Each arm of a heavy drone is held at its root between two flat plates, by a pair of identical clamp halves. Design one half. Datum: the arm's axis, and the clamp's inner end.

- Arm: octagonal aluminium tube, 20 wide and 30 high, with 6 mm corners at 45°, edges rounded to 2.5 and a 1.5 wall. A 4.1 hole in its top, 6 from the datum, takes a pin. The tube must not slide out.
- Plate: its face lies 22 from the arm's axis. It has holes for M4 through bolts 15 to each side of the axis, at 6 and 64 along it, and for 4 mm dowels on the axis at the same stations.
- Load: 194 N across the arm, toward either plate, 533 from the datum.
- Room: 80 along the arm and 33 to each side.
- Dry, inside a cover; mass counts.
- 720 a year.

The arm's load is a moment, so the half needs two short grips far apart. I put a 12 mm saddle at each bolt station, 58 mm between centres. The inner one then sees 194 × 469 / 58 = 1,570 N, and the outer one 194 N more.

The section is constant, and 720 pieces of 70 mm make about 50 m a year, so I extrude it in 6061-T6, saw it, and mill only a window and the holes. The window leaves 2 mm webs joining the saddles.

The trough bears on the tube's flat top and its 45° faces, and clears the upright sides by 0.25 mm, so the tube centres itself. The half stops 0.3 mm short of the arm's axis. The pair therefore never meets, and the bolts press on the tube. Tighten them to 1.4 N m and no more: that gives about 1,750 N a bolt and 3,500 N a saddle, about twice the outer one's load, while the usual 3 N m for M4 could crush the tube's 1.5 mm wall.

The dowel holes are 3.98 mm for a press fit. They run through to the trough, so a longer dowel can pin the tube against sliding.

The model, in build123d:

```python
"""Root clamp. One half: two saddles, with webs that carry the arm's moment to the plates. The arm's axis is z and the plate lies against +y."""

from build123d import *

CLEAR = {3: 3.4, 4: 4.5, 5: 5.5}
TUBE_W = 20
TUBE_H = 30
TUBE_CHAMFER = 6
TUBE_CORNER = 2.5
CLAMP_L = 70
CLAMP_W = 38
CLAMP_H = 22
CLAMP_GAP = 0.3
CLAMP_BOLT_Y = 15
SADDLE, CLAMP_WEB, CLAMP_CORNER = 12, 2, 5.2
TROUGH_PLAY = 0.25  # at each upright side of the tube, which is gripped by its top and its 45° faces
SADDLES = (SADDLE / 2, CLAMP_L - SADDLE / 2)
DOWEL_SEAT = 3.98

with BuildPart() as clamp:
    with BuildSketch() as side:
        with Locations((0, CLAMP_GAP)):
            Rectangle(CLAMP_W, CLAMP_H - CLAMP_GAP, align=(Align.CENTER, Align.MIN))
        fillet(side.vertices(), 1)
        with BuildSketch(mode=Mode.SUBTRACT) as trough:
            Rectangle(TUBE_W + 2 * TROUGH_PLAY, TUBE_H)
            chamfer(trough.vertices(), TUBE_CHAMFER + TROUGH_PLAY)
            fillet(trough.vertices(), TUBE_CORNER - 0.3)
    extrude(amount=CLAMP_L)
    with BuildSketch(Plane.XZ):
        with Locations((0, CLAMP_L / 2)):
            RectangleRounded(CLAMP_W - 2 * CLAMP_WEB, CLAMP_L - 2 * SADDLE, CLAMP_CORNER)
        for at in SADDLES:
            with Locations((0, at)):
                Circle(DOWEL_SEAT / 2)
                with GridLocations(2 * CLAMP_BOLT_Y, 0, 2, 1):
                    Circle(CLEAR[4] / 2)
    extrude(amount=-CLAMP_H, mode=Mode.SUBTRACT)

result = clamp.part
```
